The yoke carries a floor robot's trailing squeegee and lets it swing sideways. Lengths are from the upright swing axis, heights from the floor, in mm.

- It turns on a 12 mm screw between faces at 75 and 145. All bushes are 14 outside, with flanges 0.9 thick.
- A 6 mm stop pin, 30 behind the axis, must stand 5 above the yoke's top into a slot in the part above.
- The lower lifting link is a fork, 42 inside, on a 12 mm cross pin 20 ahead at height 94. Allow 0.5 play each side.
- The upper link turns on an 8 mm shoulder screw with an M6 end, on the left side, 20 ahead at height 124.
- A spring bracket's upright lies 43 behind, held by two M5 screws at height 104, 9 each side of the middle. The spring pushes with up to 60 N, 61 behind.
- The squeegee drags with up to 80 N at floor level.
- Wet; 200 a year.

Five interfaces on five faces have to keep their places to one another, so the yoke is a single block, milled from aluminium bar in three set-ups.

Between the faces at 75 and 145 mm there are 70 mm; two bush flanges take 1.8 mm and the end play 0.2 mm, which leaves 68 mm of height, milled to +0/-0.1 so that the play isn't used up. The fork's 42 mm, less flanges and 0.6 mm of play each side, leaves 39 mm of width. The block reaches 43 mm behind the axis to meet the bracket and 32 mm ahead, which leaves 5 mm of wall in front of the cross bore.

Both bearings are plain 14 mm through bores. They pass each other with 6 mm of metal between them.

The links share the drag: 80 N at the floor puts at most about 80 x 94/30 = 250 N on the upper screw. Its M6 thread is 13 mm deep, about two diameters, because aluminium threads are weaker than the screw. The bracket's M5 threads are 11 mm deep. The stop pin sits in a 6 mm hole 7 mm deep.

CAD program (build123d, mm):

```python
"""Squeegee yoke. x runs rearward from the swing axis, the left side is -y, and z = 0 is the underside, 76 above the floor.
SWING_X, YOKE_X and TILT_X count from the robot's front, YOKE_Z, TILT_Z and PRESSER_SCREW_Z from the floor."""

from build123d import *

LEFT, RIGHT = SIDES = (-1, 1)
REAR = (1, 0, 0)
PITCH = {3: 0.5, 4: 0.7, 5: 0.8, 6: 1, 8: 1.25, 10: 1.5}
LUG_T = 4
BIG_PIN = 12
BUSH_FLANGE = 1  # room for a flange 0.9 thick, with 0.1 to run
DOWEL_D = 6
DOWEL_L = 12
SWING_X = 555
SWING_STOP_R = 30
SIDE_PLAY = 0.5  # on each side of the yoke: the folded fork scatters in width
STOP_PIN_OUT = 5
FORK = 25  # half of the link's outside width, and of its pins' shoulders
YOKE_Z = (76, 144)
YOKE_W = 2 * (FORK - LUG_T - BUSH_FLANGE - SIDE_PLAY)
YOKE_X = (523, 598)
TILT_X = 535
TILT_Z = 94
PITCH_RISE = 30
PRESSER_SCREW_Y = 9
PRESSER_SCREW_Z = 104


def seat(point, way, x=None):
    """A place whose z points along way."""
    return Location(Plane(origin=point, x_dir=x, z_dir=way))


def outline(points, r=0):
    """A polygon; a third number in a point, or else r, rounds that corner."""
    with BuildSketch() as sketch:
        with BuildLine():
            Polyline([p[:2] for p in points], close=True)
        make_face()
        for p in points:
            if radius := p[2] if len(p) > 2 else r:
                fillet(sketch.vertices().sort_by_distance((p[0], p[1], 0))[0], radius)
    return sketch.sketch


def rectangle(us, vs, r=0):
    return outline([(us[0], vs[0]), (us[1], vs[0]), (us[1], vs[1]), (us[0], vs[1])], r)


def about(half, middle=0):
    return middle - half, middle + half


def along_z(sketch, zs, mode=Mode.ADD):
    """Extrudes a sketch in (x, y)."""
    extrude(Plane.XY.offset(zs[0]) * sketch, zs[1] - zs[0], dir=(0, 0, 1), mode=mode)


def boss(places, d, zs, mode=Mode.ADD):
    with Locations(*[p * Pos(0, 0, (zs[0] + zs[1]) / 2) for p in places]):
        Cylinder(d / 2, abs(zs[1] - zs[0]), mode=mode)


def holes(places, d, depth=20):
    with Locations(*places):
        Hole(d / 2, depth)


def tap_drill(m):
    return round(m - PITCH[m] + 0.01, 1)


def tapped(places, m, depth):
    """Blind threads, drilled three pitches deeper."""
    boss(places, m, (-depth, 1), Mode.SUBTRACT)
    boss(places, tap_drill(m), (-depth - 3 * PITCH[m], 0), Mode.SUBTRACT)


YOKE_PLAN = ([x - SWING_X for x in YOKE_X], about(YOKE_W / 2), 2)
YOKE_H, YOKE_HINGE, YOKE_PIN_DEPTH = YOKE_Z[1] - YOKE_Z[0], (TILT_X - SWING_X, TILT_Z - YOKE_Z[0]), DOWEL_L - STOP_PIN_OUT
YOKE_TAP = 11
PITCH_TAP = 13
YOKE_THREADS = [seat((YOKE_X[1] - SWING_X, s * PRESSER_SCREW_Y, PRESSER_SCREW_Z - YOKE_Z[0]), REAR) for s in SIDES]
YOKE_PITCH_PIN = seat((YOKE_HINGE[0], -YOKE_W / 2, YOKE_HINGE[1] + PITCH_RISE), (0, -1, 0))

with BuildPart() as part:
    along_z(rectangle(*YOKE_PLAN), (0, YOKE_H))
    holes([Pos(), seat((YOKE_HINGE[0], 0, YOKE_HINGE[1]), (0, 1, 0))], BIG_PIN + 2, YOKE_H)
    holes([Pos(SWING_STOP_R, 0, YOKE_H)], DOWEL_D, YOKE_PIN_DEPTH)
    tapped(YOKE_THREADS, 5, YOKE_TAP)
    tapped([YOKE_PITCH_PIN], 6, PITCH_TAP)

result = part.part
```
